Design the shaft that turns an index wheel by 90 degrees per lever stroke and leaves it alone on the way back. Depths run forward from the housing's mid-plane, along the shaft's axis.

Both shells have 6.8 mm bearings that end 10.95 mm from the mid-plane. The rear one starts at 9.85 mm, the front one at 9.25 mm, on a boss that takes the wheel's thrust. A pin 4.6 mm in diameter, with flats 3.2 mm apart, drives the shaft from inside; its 1.4 mm wide barbs stand 0.4 mm off each flat as it passes.

The wheel runs on the shaft from depth −6.2 to 9.1. It has four vanes with heads 28 degrees wide and 6.8 mm in radius.

The rear shell offers a fixed ledge between radii 8.45 and 9.75, depths −8.6 to −7.6, with sloping ends. It covers 10 to 112 degrees of the stroke; the total is 120. A vane rests 62.5 degrees ahead of the stroke's zero line. If the stroke is reversed before 112 degrees, the wheel must go back too.

A springy lock beside the wheel holds the resting vane. It frees the wheel once the shaft pushes its shoe, between depths −6.2 and −4.7, out to about 7.6 mm from the axis. It must spring back when the drive ends.

Drive torque is about 30 N·mm. We make 2,000,000 a year.

The ledge can switch the drive on and off if part of the shaft is springy lengthwise and stiff in rotation. A flange 1.1 mm thick does this: a slot 0.9 mm wide runs 240 degrees round the collar and leaves a ring joined on one side only. Acetal gives the spring and a good bearing surface.

The ring carries a rider, reaching 9.4 mm out, with 50 degree ramps. On the ledge it is lifted 1.4 mm; going back it passes beneath, pressed 0.7 mm down. At rest it touches nothing, so it doesn't creep.

Above the ring stands the dog. It clears the wheel by 0.15 mm at rest. The ring tilts about its joined side, so the dog rises less than the rider and enters the wheel by about 0.7 to 1 mm. It spans 55 degrees of the 62 degree gap between heads, so it pushes the wheel either way. Its back, 8.2 mm in radius at the foot, reaches past the heads and pushes the lock's shoe out to about 7.8 mm, which frees the wheel.

The rear journal is 6.64 mm, with 0.16 mm of play in its bearing; the front one tapers for draft to about 6.6 mm. A collar 7.8 mm across takes the thrust and seats the wheel. The bore has the pin's flats, plus grooves that let its barbs through.

The model, in CadQuery:

```python
"""Drive coupling. At rest the dog lies clear of the wheel. On the track it fills the gap between two vanes, so it drives both ways, and its back lifts the lock."""

from math import cos, radians, sin, sqrt, tan
import cadquery as cq

play = 0.16
draft = 0.6
lean = tan(radians(draft))
neck = 10.95
neck_wall = 1.1
bearing_d = 6.8
wheel_back = -6.2
tip_angle = 28
vane_rest = -74.5
leaf_low, leaf_t, leaf_r, collar_r, slot_w, slot_to = -9, 1.1, 7.9, 3.9, 0.9, 120
dog_r, dog_angle, dog_taper, rider_w, rider_r = 8.2, 55, 15, 2.4, 9.4
ramp = 50
lost_motion = 22
key_d = 4.6
key_t = 3.2
key_play = 0.04
barb = 0.4
barb_w = 1.4


def polar(r, angle):
    return r * cos(radians(angle)), r * sin(radians(angle))


leaf_top, journal, ramp_run = leaf_low + leaf_t, (bearing_d - play) / 2, 1 / tan(radians(ramp))
coupling_home = vane_rest - (tip_angle + dog_angle) / 2 + 1 - lost_motion  # the dog's taper takes a degree


def sector(z, r0, r1, a0, a1):
    """A piece of a ring."""
    middle = (a0 + a1) / 2
    return (
        cq.Workplane("XY", origin=(0, 0, z))
        .moveTo(*polar(r1, a0))
        .threePointArc(polar(r1, middle), polar(r1, a1))
        .lineTo(*polar(r0, a1))
        .threePointArc(polar(r0, middle), polar(r0, a0))
        .close()
    )


def key_section(z, grow=0):
    """The hole for the pivot pin: a round with two flats, and grooves that pass the pin's barbs."""
    r = (key_d + key_play) / 2 + grow
    x = (key_t + key_play) / 2 + grow
    y = sqrt(r**2 - x**2)
    groove_x = (key_t + 2 * barb + 0.1) / 2 + grow
    groove_y = (barb_w + 0.2) / 2 + grow
    return (
        cq.Workplane("XY", origin=(0, 0, z))
        .moveTo(x, y)
        .threePointArc((0, r), (-x, y))
        .lineTo(-x, groove_y)
        .lineTo(-groove_x, groove_y)
        .lineTo(-groove_x, -groove_y)
        .lineTo(-x, -groove_y)
        .lineTo(-x, -y)
        .threePointArc((0, -r), (x, -y))
        .lineTo(x, -groove_y)
        .lineTo(groove_x, -groove_y)
        .lineTo(groove_x, groove_y)
        .lineTo(x, groove_y)
        .close()
        .val()
    )


end, collar, shoulder, root = neck - 0.15, neck_wall - neck + 0.08, wheel_back - 0.05, journal + 0.15

# shaft with thrust collar
shaft = (
    cq.Workplane("XZ")
    .polyline([(0, -end), (journal, -end), (journal, collar), (collar_r, collar), (collar_r, shoulder), (root, shoulder), (root - (end - shoulder) * lean, end), (0, end)])
    .close()
    .revolve(360, (0, 0, 0), (0, 1, 0))
)

# a slot makes a leaf of the flange, springy along the shaft and stiff round it
slot_r = collar_r + slot_w
dog_low_r = slot_r + 0.1
slot = (
    cq.Workplane("XY", origin=(0, 0, leaf_low))
    .moveTo(*polar(collar_r, -slot_to))
    .threePointArc((collar_r, 0), polar(collar_r, slot_to))
    .tangentArcPoint(polar(slot_r, slot_to), relative=False)
    .threePointArc((slot_r, 0), polar(slot_r, -slot_to))
    .tangentArcPoint(polar(collar_r, -slot_to), relative=False)
    .close()
    .extrude(leaf_t)
)
leaf = (
    cq.Workplane("XY", origin=(0, 0, leaf_low))
    .circle(leaf_r)
    .extrude(leaf_t)
    .union(sector(leaf_low, dog_low_r, dog_r, -dog_angle / 2, dog_angle / 2).extrude(leaf_t))
    .cut(slot)
)

# the dog: a ring with conical walls, cut to a tapered wedge
dog_top = wheel_back - 0.15
dog_h = dog_top - leaf_top
inset = dog_h * tan(radians(dog_taper))
wedge = (
    cq.Workplane("XY", origin=(0, 0, leaf_top))
    .polyline([(0, 0), polar(2 * dog_r, -dog_angle / 2), polar(2 * dog_r, dog_angle / 2)])
    .close()
    .extrude(dog_h, taper=dog_taper)
)
dog = (
    cq.Workplane("XZ")
    .polyline([(-dog_low_r, leaf_top), (-dog_r, leaf_top), (inset - dog_r, dog_top), (-dog_low_r - inset, dog_top)])
    .close()
    .revolve(360, (0, 0, 0), (0, 1, 0))
    .intersect(wedge)
)

# rider, ramped at both ends
w, run = rider_w / 2, leaf_t * ramp_run
rider = (
    cq.Workplane("YZ", origin=(leaf_r - 0.5, 0, 0))
    .polyline([(-w, leaf_low), (w - run, leaf_low), (w, leaf_top), (run - w, leaf_top)])
    .close()
    .extrude(rider_r - leaf_r + 0.5)
)

piece = shaft.union(leaf).union(dog).union(rider)

# keyed, with grooves that pass the pin's barbs
for z in (end, -end):
    bore = cq.Solid.makeLoft([key_section(0), key_section(z, end * lean)])
    piece = piece.cut(cq.Workplane(obj=bore).rotate((0, 0, 0), (0, 0, 1), -coupling_home))

result = piece
```
